- Joins a levelling foot to the upright plate of a cassette station, to steady the station on the floor.
- Plate: aluminium, 20 thick, with a flat front face; its lower edge is 40 above the floor. A cover begins at 118.
- Foot: M12 stud, 130 long in all, on a round base of 50. It stands upright in front of the plate, is set by turning, and is locked with a nut from above.
- The base must not run under the plate.
- Worst load: the foot takes the whole station with a full cassette, 630 N upward.
- Wet mopping, cleaner splashes.
- 24 a year.

The foot's base has a radius of 25, so I put the stud 26 mm in front of the plate. At 630 N that lever makes 16 N m, which tries to tilt the block off the plate.

The block is 56 wide, 40 deep and 20 high. Two M6 screws go through it at mid-height, 18 to each side of the stud. They have 10 mm of lever to the upper edge, so each is pulled with about 820 N, or 41 MPa in the thread. Their heads sink 12 mm into the front, and 40 mm screws then reach 12 into the plate, two diameters in aluminium.

The M12 thread runs through the full 20 mm, and the flat top takes the lock nut. The front corners are rounded to 4, because people mop and walk there.

I mill it from 304 plate and passivate it. A bent bracket would be lighter but would flex under the stud.

The model, in build123d:

```python
"""Foot block. Its underside is z = 0, which lies 42 above the floor; its back lies on the plate's front face at y = 0, and the stud stands toward -Y."""

from build123d import *

def both(half, about=0):
    """The two places that lie half to each side."""
    return (about - half, about + half)


def grid(us, vs):
    return [(u, v) for u in us for v in vs]


def shifted(points, du=0, dv=0):
    return [(u + du, v + dv) for u, v in points]


class Bevel(float):
    """At a corner of an outline: a chamfer in place of a radius."""


PITCH = {3: 0.5, 4: 0.7, 5: 0.8, 6: 1, 8: 1.25, 10: 1.5, 12: 1.75, 16: 2, 20: 2.5}
CLEAR = {3: 3.4, 4: 4.5, 5: 5.5, 6: 6.6, 8: 9, 10: 11, 12: 13.5, 16: 18}
PORT_FOOT_OUT = 26
PORT_FOOT_Z = (42, 62)
PORT_FOOT_SCREWS = grid(both(18), [sum(PORT_FOOT_Z) / 2])
CENTRE = [(0, 0)]


def raised(sketch, span, axis="Z", mode=Mode.ADD):
    low, high = sorted(span)
    plane = {"X": Plane.YZ.offset(low), "Y": Plane.XZ.offset(-high), "Z": Plane.XY.offset(low)}[axis]
    extrude(plane * sketch, high - low, dir=plane.z_dir, mode=mode)


def boss(d, span, at=CENTRE, axis="Z", mode=Mode.ADD):
    with BuildSketch(mode=Mode.PRIVATE) as outline:
        with Locations(*at):
            Circle(d / 2)
    raised(outline.sketch, span, axis, mode)


def holes(d, span, at=CENTRE, axis="Z"):
    boss(d, span, at, axis, Mode.SUBTRACT)


def polygon(corners):
    """A sketch through corners (u, v), or (u, v, radius or Bevel) where they are rounded or chamfered."""
    with BuildSketch(mode=Mode.PRIVATE) as outline:
        Polygon(*[corner[:2] for corner in corners], align=None)
        for u, v, size in (corner for corner in corners if len(corner) == 3):
            (chamfer if isinstance(size, Bevel) else fillet)(outline.vertices().sort_by_distance((u, v, 0))[0], size)
    return outline.sketch


def prism(corners, span, axis="Z", mode=Mode.ADD):
    raised(polygon(corners), span, axis, mode)


def point(axis, level, u, v):
    return {"X": (level, u, v), "Y": (u, level, v), "Z": (u, v, level)}[axis[-1]]


PIECES = {}
STAINLESS = ("stainless steel 304", "stainless steel")


def listed(maker, entry, name=None):
    maker.piece = name or maker.__name__.removeprefix("make_").replace("_", " ").capitalize()
    PIECES[maker.piece] = entry
    return maker


def made(stock, **more):
    return lambda maker: listed(maker, {"folder": maker.__name__.removeprefix("make_"), "material": stock[0], "finish": stock[1], **more})


def female(d, span, at=CENTRE, axis="Z", pitch=None, outside=False):
    return [{"male": outside, "d": d, "pitch": pitch or PITCH[d], "from": point(axis, span[0], *p), "to": point(axis, span[1], *p)} for p in at]


@made(STAINLESS, threads=female(12, (0, PORT_FOOT_Z[1] - PORT_FOOT_Z[0]), [(0, -PORT_FOOT_OUT)]))
def make_foot_block():
    low, high = PORT_FOOT_Z
    with BuildPart() as lug:
        prism([(-28, 0), (-28, -40, 4), (28, -40, 4), (28, 0)], (0, high - low))
        holes(12, (0, high - low), [(0, -PORT_FOOT_OUT)])
        holes(CLEAR[6], (-40, 0), shifted(PORT_FOOT_SCREWS, 0, -low), "Y")
        holes(11, (-40, -28), shifted(PORT_FOOT_SCREWS, 0, -low), "Y")
    return lug.part


result = make_foot_block()
```
